A drone's control board, about 6 g with all that is soldered to it, carries a motion sensor that must be shielded from motor vibration, and it rests on four of these. With the top of a 5.3 mm plastic post as zero, the board's underside is at 2 mm, the board is 1 mm thick with a 4 mm hole, and a metal plate lies at 7 mm; a steel tube 3 mm in diameter stands between post and plate inside the part and takes all the clamping force. The yearly need is 120,000.

Since the steel tube takes the clamping force, the rubber has only the board to hold and can be soft. I use compression-moulded silicone.

The grommet is a sleeve 5 mm in diameter with a neck of 4 mm, 1 mm high, into which the board's hole buttons. That leaves a 0.5 mm shoulder above and below the board, small enough to push through by hand. The part below the neck keeps the board off the post, and the longer part above fills the space to the plate.

It is 7.4 mm high for a 7 mm gap, so each end is squeezed by 0.2 mm and the board can't rattle. The bore is 2.9 mm and grips the 3 mm tube, so that tube and grommet stay on the board while it is lowered onto the posts. Outer edges are rounded by 0.2 mm, and a shallow groove runs round the upper part.

The model, in OpenSCAD:

```openscad
// Board grommet.

$fn = 96;

POST_TOP = 25;
PLATE_Z = 32;
BOARD_HOLE = 4;
BOARD_T = 1;
BOARD_Z = 27;
BOARD_TOP = BOARD_Z + BOARD_T;
GROMMET_D = 5;
GROMMET_BORE = 2.9;
GROMMET_GROOVE_Z = 30.7;
GROMMET_SQUEEZE = 0.2;  // squeezed so much at each end
GROOVE = 0.3;  // depth and half width
FILLET = 0.2;

r = GROMMET_D / 2;
waist = BOARD_HOLE / 2;
bottom = -GROMMET_SQUEEZE;
top = z(PLATE_Z) + GROMMET_SQUEEZE;

function z(at) = at - POST_TOP;

// A quarter round on the rim, from angle a, about a centre at height y
function rim(y, a) = [
    for (i = [0 : $fn / 4])
        [r - FILLET + FILLET * cos(a + i * 360 / $fn), y + FILLET * sin(a + i * 360 / $fn)]
];

module section() {
    polygon(concat(
        [[GROMMET_BORE / 2, bottom]],
        rim(bottom + FILLET, -90),
        rim(z(BOARD_Z) - FILLET, 0),
        [[waist, z(BOARD_Z)], [waist, z(BOARD_TOP)]],
        rim(z(BOARD_TOP) + FILLET, -90),
        [
            [r, z(GROMMET_GROOVE_Z) - GROOVE],
            [r - GROOVE, z(GROMMET_GROOVE_Z)],
            [r, z(GROMMET_GROOVE_Z) + GROOVE]
        ],
        rim(top - FILLET, 0),
        [[GROMMET_BORE / 2, top]]
    ));
}

module grommet() {
    rotate_extrude() section();
}

grommet();
```
